- When a pool robot's pump stops, debris must not fall back out of its basket. This part covers the inlet in a level shelf, opens with the flow from below and falls shut by itself.
- Datum: midway between two screw pilots in the shelf, 48 mm apart, for 2.9 mm screws; y forward.
- Inlet: 68 mm wide, from y −32 to −12.
- Room: a basket wall at y 7.5; the shelf's flat top ends at y −43; 70 mm free above.
- Flow: about 10 m3/h, carrying leaves, sand and small stones. It should swing up to about 60 degrees.
- Always wet, chlorinated or salt water.
- Yearly need: 30,000.

The flap's own weight in water turns it shut with less than 0.1 N mm, too little for a hinge that may stick. A flat rubber sheet that bends along its root has no pin for sand to jam, and its own spring closes it. EPDM is heavier than water and stands chlorine. At 1 mm it bends easily: with a modulus of about 5 MPa, 60 degrees over 12 mm take some 3 N mm, and the flow comes up with a thrust of nearly 6 N. The same 3 N mm bring it back when the pump stops. Rubber held bent through long runs keeps a little of the bend, and the weight is too small to press that out, so the sheet should be a peroxide-cured grade with low set. Even then the weight flattens less than 2 degrees, and each degree beyond that leaves the free edge about 0.5 mm open, enough for sand. Whether the flap still shuts after long runs has to be tried in water.

It is 78 mm wide and reaches back to y −37, so it laps the inlet by 5 mm at the sides and the free edge. That covers some misplacement and gives the debris a land to press it on. Between the screws and the inlet's front edge lie 12 mm, where it bends.

Two 3.3 mm holes take the screws, and the front edge ends 5.5 mm ahead of them, clear of the basket's wall. The corners have a 4 mm radius. With no thickness changes it is simply die cut from sheet, and no mould is needed.

CAD program (CadQuery, mm):

```python
"""Non-return flap."""

import cadquery as cq

SMALL_CLEAR = 3.3
INLET = (-34, 34, 189, 209, 5)
FLAP_T = 1
FLAP_Y = 221
FLAP_SCREWS = (-24, 24)
INLET_FLAP = (INLET[0] - 5, INLET[1] + 5, INLET[2] - 5 - FLAP_Y, 5.5, 4)

x0, x1, y0, y1, r = INLET_FLAP

flap = (
    cq.Workplane("XY", origin=(x0, y0, 0))
    .rect(x1 - x0, y1 - y0, centered=False)
    .extrude(FLAP_T)
    .edges("|Z")
    .fillet(r)
    .faces(">Z")
    .workplane(origin=(0, 0, FLAP_T))
    .pushPoints([(x, 0) for x in FLAP_SCREWS])
    .hole(SMALL_CLEAR)
)

result = flap
```
